- White outer cover round the grey camera housing of a patrol robot. It also holds the three windows in front of two cameras and a lamp.
- Datum: the main camera's axis, at the housing's front face.
- The housing is 112 mm wide, with upright front corners of 32 mm radius. It is 124 mm deep, and its upright walls reach 108 mm below and 52 mm above the axis; a sloping roof rises 25 mm above them.
- Windows: one round glass, 36 mm across, on the axis, and two of 14 mm at 32 mm to either side. All are 2 mm thick and must face straight ahead.
- The openings behind them are 33 and 11 mm.
- The housing travels through a recess 175 mm wide.
- Only handling loads; indoors.
- 120 a year.

The outer windows are the difficulty: they sit where the housing already curves away, yet must face straight ahead. So the band swells at the front into a mask whose flat face stands 5 mm ahead of the housing. Its back follows the curve, 0.1 mm clear. The mask's thickness varies, which suits powder-printed nylon and would sink in a moulding.

Each window lies flush in a seat 2 mm deep and 0.3 mm wider than the glass, against a ledge left by the 33 or 11 mm opening. The mask is 86 mm high, with 26 mm round lobes about the side windows and a 2 mm chamfer.

From there a band 56 mm high and 1.9 mm thick runs 116 mm back along both sides. It is open behind, so it slides on from the front and is bonded. Overall it is 116 mm wide, well inside the recess.

The part in CadQuery (millimetres):

```python
"""Pod band. It faces -y, with z up; the brief's datum lies at (0, -190, 108)."""

import cadquery as cq

LENS_Z = 840
PANE_T = 2
POD_X = 56
POD_FRONT = -190
POD_REAR = -66
POD_R = 32
POD_Z = 732
POD_H = 160
BAND_T, BAND_H, BAND_END, MASK_X, MASK_H, MASK_CUT, MASK_Y, LOBE_D = 2, 56, -74, 39, 86, (13, 20), -195, 26
EYE_D, SIDE_EYE_D, SIDE_EYE_X = 36, 14, 32
SIDES = (1, -1)

level, (across, down) = LENS_Z - POD_Z, MASK_CUT


def both_halves(points):
    return [*points, *[(-x, y) for x, y in reversed(points)]]


def pod_face():
    """The plane of the mask's front, centred on the main lens."""
    return cq.Workplane("XZ", origin=(0, MASK_Y, level))


def pod_block(inset, rear, height):
    """The pod's outline with round front corners, as a block centred on the lens level."""
    front = POD_FRONT + inset
    return (
        cq.Workplane("XY", origin=(0, (front + rear) / 2, level))
        .rect(2 * (POD_X - inset), rear - front)
        .extrude(height / 2, both=True)
        .edges("|Z and <Y")
        .fillet(POD_R - inset)
    )


def eyes(less, depth):
    """The three round openings in the pod's face."""
    return (
        pod_face()
        .circle((EYE_D - less) / 2)
        .pushPoints([(s * SIDE_EYE_X, 0) for s in SIDES])
        .circle((SIDE_EYE_D - less) / 2)
        .extrude(-depth)
    )


def make_pod_band():
    """The white cover round the pod, which swells to a mask round the lenses."""
    half = [(MASK_X - across, -MASK_H / 2), (MASK_X, down - MASK_H / 2), (MASK_X, MASK_H / 2 - down), (MASK_X - across, MASK_H / 2)]
    lobes = pod_face().slot2D(2 * SIDE_EYE_X + LOBE_D, LOBE_D).extrude(-20)
    mask = (
        pod_face()
        .polyline(both_halves(half))
        .close()
        .extrude(-20)
        .edges("|Y")
        .fillet(6)
        .union(lobes)
        .edges("|Y")
        .filter(lambda e: abs(abs(e.Center().x) - MASK_X) < 0.01 and abs(e.Center().z - level) < LOBE_D / 2)
        .fillet(3)
        .faces("<Y")
        .edges()
        .chamfer(2)
    )
    return (
        mask.union(pod_block(-BAND_T, BAND_END, BAND_H))
        .cut(pod_block(-0.1, POD_REAR, POD_H))
        .cut(eyes(-0.3, PANE_T))
        .cut(eyes(3, 16))
    )


result = make_pod_band()
```
